We need the cross handle for a desk clamp's screw. The screw hangs vertically under the desk and ends in a round eye, 8 mm in diameter and 8 mm long, with a 4.2 mm hole straight across it. The handle lives in that hole. It has to slide through to either side, so the user can get leverage on whichever side has room, and it must never fall out.

The user tightens to 1.5 N m with thumb and finger, and shouldn't need more than 40 N at the handle's end. Dry indoor use, bare hands. We build 50,000 a year. The screw is already in its clamp when the handle goes in.

At 40 N, 1.5 N m needs a lever of at least 38 mm. The rod is 54 mm between its heads. Slid fully across, its far end stands 50 mm from the screw's axis, and a finger 8 mm in from there pushes with 1.5 / 0.042 = 36 N.

A 4 mm rod slides in the 4.2 mm hole. Bending is worst where it leaves the eye, 4 mm off the axis: 36 N × 38 mm / 6.3 mm³ = 220 MPa. That calls for 23MnB4 bolt steel, which still cold-heads well.

Both ends carry heads 6.5 mm in diameter and 2.5 mm thick, too big for the hole, with 0.6 mm chamfers for the fingers. Only one can be formed beforehand. The blank therefore has a plain tail, 6.3 mm longer than the finished grip, which is upset into the second head once it is through the screw. Zinc plating suits indoor use.

The model, in OpenSCAD:

```openscad
// Handle.

$fn = 96;

HANDLE_D = 4;
HANDLE_L = 54;
HANDLE_END = 6.5;
HANDLE_END_H = 2.5;
HANDLE_END_CHAMFER = 0.6;

eps = 0.01;

module head() {
    translate([0, 0, HANDLE_L / 2])
        rotate_extrude()
            polygon([
                [0, 0],
                [HANDLE_END / 2, 0],
                [HANDLE_END / 2, HANDLE_END_H - HANDLE_END_CHAMFER],
                [HANDLE_END / 2 - HANDLE_END_CHAMFER, HANDLE_END_H],
                [0, HANDLE_END_H]
            ]);
}

module handle() {
    union() {
        // The rod runs slightly into both heads
        cylinder(h = HANDLE_L + 2 * eps, d = HANDLE_D, center = true);
        head();
        mirror([0, 0, 1]) head();
    }
}

handle();
```
